- This piece closes a drone's front arm from below, carries the arm's lower pivot, and props the arm's end on the floor.
- Datum: fold axis, z=0 at the root's underside; x toward the rotor, y left, mm. Floor: z=−30.2.
- Upper half: meets at z=1.1, root 10.5 wide, beam 12.8 wide, centred on y=3. Its 3.7 screw bosses end there at x=30, 44, 58, for 1.7×6 tapping screws from below. Root walls are 1.7 thick. Inside, its ribs and pivot well hang down to z=2.3. Round the motor its outline is an 18.4 circle, drawn out to a 9.6 nose centred on (86.7,3).
- Motor at (80,3): two M1.6×4 screws at (77.75,6.9) and (77.75,−0.9) clamp this piece against a ceiling at z=6.9; 1.0 of grip.
- Hull: 5.8 bore from z=−1.4 to 0. Its deck lies under the arm out to x=20.
- Folded, the hull's flank stands at y=−2.5 beside the arm's end, below z=−4.
- Three 0.8 wires pass inside.
- Loads: 10 N backward near the floor; 160 N sideways on the pivot.
- Volume: 100,000 a year.

The floor lies 28 mm below the beam, so the piece is a shallow tray with a deep hollow leg. Both are cored from above, and one straight-opening mould makes them in ABS.

The leg tapers from 9.2 × 8.2 mm to 6.6 × 5.8 mm, which gives draft and puts the larger section at the root. It stays clear of the folded hull. Two ribs lead a knock from the leg into the wells of the motor screws. Those wells rise to the ceiling at z = 6.9, so the screws clamp motor, arm and cover together.

The pivot is a 5.6 mm journal with 1.1 mm of full-width bearing: 160 / (5.6 × 1.1) = 26 MPa. That is high, but only a rough hand causes it.

Near the pivot the underside stays level with the root, to slide over the deck. The tray deepens only from x = 22.5. A 1 mm high lip keys into the root's walls, with a gap for the wires.

The part in CadQuery (millimetres):

```python
"""Front right cover."""

import cadquery as cq
from math import atan2, cos, pi, radians, sin, sqrt, tan

WALL, THIN, RIB = 1.2, 1.1, 1.0  # body, small shells, ribs
RIB_DRAFT = 0.7
BOSS_D = 3.7
CLEAR_D = 2.0
WELL_D, HEAD_ROOM_D, SPIGOT, GRIP = 5.8, 3.6, 0.6, 1.3  # a sunk screw seat, in which the boss finds its place
DECK_Z = 30.0
ROOT_W, ROOT_H, RING_D, OFFSET = 10.5, 6.0, 10.0, 3.0  # the beam runs beside its pivot
BEAM_W, BEAM_TOP, BEAM_BOTTOM, ARM_SEAM = 12.8, 8.0, -1.8, 1.1
TOP_STEP = 17.3
POD_D = 18.4
POD_BLEND = 8.0
NOSE_D = 9.6
NOSE_X = 6.7
LEG_TOP, LEG_FOOT = (5.9, 9.2, 8.2), (4.8, 6.6, 5.8)  # distance beyond the motor, length, width
COVER_SCREWS = (30, 44, 58)
JOURNAL_D = 5.6
JOURNAL_BORE = 3.6
PLAY = 0.2
ROOT_WALL, LIP_W, LIP_H, LIP_END, LIP_GAP = 1.7, 1.3, 1.0, 17.0, 6.0  # the root's wall, and the lip that keys the cover into it, with a gap for the wires
LENGTH, LOW_STEP = 80, 22.5
GROUND = -(DECK_Z + PLAY)
MOTOR_PCD = 9.0
MOTOR_GRIP, MOTOR_SEAT = 1.0, BEAM_TOP - THIN  # the pads under the motor's screws, and the ceiling that they bear on


def lean(height, draft=RIB_DRAFT):
    return abs(height) * tan(radians(draft))


def stack(*levels):
    """A solid with straight flanks through sketches, each given as (z, sketch)."""
    sketches = [sketch.moved(cq.Location(cq.Vector(0, 0, z))) for z, sketch in levels]
    return cq.Workplane().placeSketch(*sketches).loft(ruled=True)


def turned(*profile):
    """A solid about z from the points (radius, z) of its flank."""
    points = [(0, profile[0][1]), *profile, (0, profile[-1][1])]
    return cq.Workplane("XZ").polyline(points).close().revolve(360, (0, 0, 0), (0, 1, 0))


def rib(width, length, root, tip):
    """A drafted block along z, width by length at its tip."""
    grown = 2 * lean(tip - root)
    return (
        cq.Workplane(origin=(0, 0, root))
        .rect(width + grown, length + grown)
        .workplane(offset=tip - root)
        .rect(width, length)
        .loft(ruled=True)
    )


def post(diameter, root, tip):
    return turned((diameter / 2 + lean(tip - root), root), (diameter / 2, tip))


def screw_seat(face, joint, spigot=SPIGOT, grip=GRIP):
    """Counterbore, clearance hole and the recess for the boss, of a screw that goes in from below."""
    head, seat, recess = HEAD_ROOM_D / 2, joint - grip, BOSS_D / 2 + 0.1
    mouth = [(recess, joint), (recess, joint + spigot - 0.3), (recess + 0.3, joint + spigot)] if spigot else []
    return turned((head + lean(seat - face), face), (head, seat), (CLEAR_D / 2, seat), (CLEAR_D / 2, joint), *mouth)


def placed(tool, points):
    """Copies of a solid at the points."""
    return cq.Workplane().pushPoints(points).eachpoint(lambda loc: tool.val().moved(loc))


def root_plan(inset=0.0):
    outer, inner = OFFSET + ROOT_W / 2, OFFSET - ROOT_W / 2
    slope = atan2(outer - 3, 4 + 2.6)
    left, right = -2.6 + inset, TOP_STEP + 11 - inset
    shoulder = (4 + inset * tan(slope / 2), outer - inset)
    corners = [
        (left, inner + inset),
        (right, inner + inset),
        (right, outer - inset),
        shoulder,
        (left, 3 - inset * tan(pi / 4 - slope / 2)),
    ]
    return (
        cq.Sketch()
        .polygon(corners + corners[:1])
        .vertices(cq.selectors.NearestToPointSelector((*shoulder, 0)))
        .fillet(4 - inset)
        .reset()
        .circle(RING_D / 2 - inset)
        .clean()
    )


def beam_plan(start, inset, pod_inset):
    """The beam from its step to the motor's pod."""
    half, radius, nose = BEAM_W / 2 - inset, POD_D / 2 - pod_inset, NOSE_D / 2 - pod_inset
    sine = (radius - nose) / NOSE_X
    cosine = sqrt(1 - sine**2)
    # the necks between beam and pod are rounded with POD_BLEND
    neck = sqrt((radius + POD_BLEND) ** 2 - (half + POD_BLEND) ** 2)
    share = radius / (radius + POD_BLEND)
    blend_x, blend_y = -neck * share, (half + POD_BLEND) * share
    step = start - LENGTH
    wire = (
        cq.Workplane(origin=(LENGTH, OFFSET, 0))
        .moveTo(step, 1.4 - half)
        .lineTo(step + 6, -half)
        .lineTo(-neck, -half)
        .tangentArcPoint((blend_x, -blend_y), relative=False)
        .threePointArc((0, -radius), (radius * sine, -radius * cosine))
        .lineTo(NOSE_X + nose * sine, -nose * cosine)
        .threePointArc((NOSE_X + nose, 0), (NOSE_X + nose * sine, nose * cosine))
        .lineTo(radius * sine, radius * cosine)
        .threePointArc((0, radius), (blend_x, blend_y))
        .tangentArcPoint((-neck, half), relative=False)
        .lineTo(step + 6, half)
        .lineTo(step, half - 1.4)
        .close()
        .val()
    )
    return cq.Sketch().face(wire)


def inner_screws(radius=MOTOR_PCD / 2):
    """The two inner screws of the motor also clamp the cover."""
    return [(LENGTH + radius * cos(radians(a)), OFFSET + radius * sin(radians(a))) for a in (120, 240)]


def leg_plan(size, inset=0.0):
    x, length, width = size
    return (
        cq.Sketch()
        .push([(LENGTH + x, OFFSET)])
        .rect(length - 2 * inset, width - 2 * inset)
        .reset()
        .vertices()
        .fillet(0.42 * width - inset)
        .reset()
    )


def arm_cover():
    cover = stack(
        (BEAM_BOTTOM, beam_plan(LOW_STEP + 3, 0.7, 0.7)),
        (0.2, beam_plan(LOW_STEP, 0.1, 0.1)),
        (ARM_SEAM, beam_plan(LOW_STEP - 0.1, 0, 0)),
    )
    cover = cover.union(cq.Workplane().placeSketch(root_plan()).extrude(ARM_SEAM))
    cover = cover.cut(
        stack(
            (BEAM_BOTTOM + THIN, beam_plan(LOW_STEP + 3.6, THIN + 0.6, THIN + 0.5)),
            (ARM_SEAM, beam_plan(LOW_STEP + 1.6, THIN, THIN)),
        )
    )
    cover = cover.union(
        stack((GROUND, leg_plan(LEG_FOOT, 0.6)), (GROUND + 0.7, leg_plan(LEG_FOOT)), (BEAM_BOTTOM, leg_plan(LEG_TOP)))
    )
    cover = cover.cut(
        stack((GROUND + 1.4, leg_plan(LEG_FOOT, THIN)), (BEAM_BOTTOM + THIN, leg_plan(LEG_TOP, THIN + 0.1)))
    )

    # the lower journal, and the lip that keys it into the beam
    journal_end, lip_top = -PLAY - WALL, ARM_SEAM + LIP_H
    cover = cover.union(
        turned((JOURNAL_D / 2 - 0.3, journal_end), (JOURNAL_D / 2, journal_end + 0.3), (JOURNAL_D / 2, 0.5))
    )
    cover = cover.cut(turned((JOURNAL_BORE / 2 - 0.2, journal_end + THIN), (JOURNAL_BORE / 2, ARM_SEAM)))
    lip_core = cq.Workplane().placeSketch(root_plan(ROOT_WALL + 0.1 + LIP_W)).extrude(LIP_H)
    lip = (
        stack((ARM_SEAM, root_plan(ROOT_WALL + 0.1)), (lip_top, root_plan(ROOT_WALL + 0.2)))
        .cut(lip_core.translate((0, 0, ARM_SEAM)))
        .cut(cq.Workplane().box(2 * ROOT_W, 2 * ROOT_W, 2 * ROOT_H, centered=(False, True, True)).translate((LIP_END, 0, 0)))
        .cut(cq.Workplane().box(LIP_GAP, 2 * ROOT_W, 2 * ROOT_H, centered=(False, True, True)))
    )
    cover = cover.union(lip)

    # wells for the motor's inner screws, and the ribs that lead a knock on the leg into them
    wells = inner_screws()
    cover = cover.union(placed(post(WELL_D - 0.2, BEAM_BOTTOM + 0.5, MOTOR_SEAT), wells))
    cover = cover.union(
        placed(post(WELL_D - 0.2, BEAM_BOTTOM + 0.9, ARM_SEAM - 0.2), inner_screws(MOTOR_PCD / 2 + 1.2))
    )
    ribs = [(LENGTH + 2.3, OFFSET + side * (LEG_TOP[2] / 2 - RIB / 2)) for side in (1, -1)]
    cover = cover.union(placed(rib(6.4, RIB, BEAM_BOTTOM + 0.5, MOTOR_SEAT - 3), ribs))
    cover = cover.cut(placed(screw_seat(BEAM_BOTTOM, MOTOR_SEAT, 0, MOTOR_GRIP), wells))

    screws = [(x, OFFSET) for x in COVER_SCREWS]
    cover = cover.union(placed(post(WELL_D, BEAM_BOTTOM + 0.5, ARM_SEAM + SPIGOT), screws))
    return cover.cut(placed(screw_seat(BEAM_BOTTOM, ARM_SEAM), screws))


result = arm_cover()
```
